Please draw the piece that closes the lower end of a bumper post, so that the bumper can't drop off.

The post's foot is a 10 mm round face with a 6.6 mm bore. An M6 cap screw with a 10 mm head comes up through your piece and the post and clamps them with about 3.3 kN. Just above your piece runs the bumper's steel hanger, with a slot 15 mm wide round the post. The hanger can shift 2.5 mm to either side. At some posts an acetal glide washer, 23 mm outside, lies on your piece and slides there.

The bumper weighs about 1 kg; count on 50 N downward at one post when somebody lifts or leans on it. Indoor use, sometimes damp. 400 a year.

The slot decides the diameter. When the hanger has shifted 2.5 mm, one edge of its 15 mm slot lies 7.5 + 2.5 = 10 mm from the post's axis. A standard M6 washer, 12 mm across, would let the hanger fall past it. At 23 mm the radius is 11.5 mm, so it still catches that edge by 1.5 mm, and the acetal washer is supported out to its own rim.

I laser-cut it from 3.04 mm mild steel sheet. The bore is 6.6 mm, the same as the post's. The screw's head and the post's foot are both 10 mm across, so the clamping force passes straight through and doesn't dish the disc. The 50 N at the rim is small for this thickness.

Tumbling takes off the laser's burr, which would otherwise cut into the acetal. Blackening gives modest protection against damp and adds almost no thickness.

CAD program (CadQuery, mm):

```python
"""Bumper washer."""

import cadquery as cq

HEAVY = 3.04
CLEAR = {3: 3.4, 4: 4.5, 5: 5.5, 6: 6.6}  # clearance holes
WASHER_D = 23

d = WASHER_D
bore = CLEAR[6]
length = HEAVY

result = cq.Workplane("XY").circle(d / 2).circle(bore / 2).extrude(length)
```
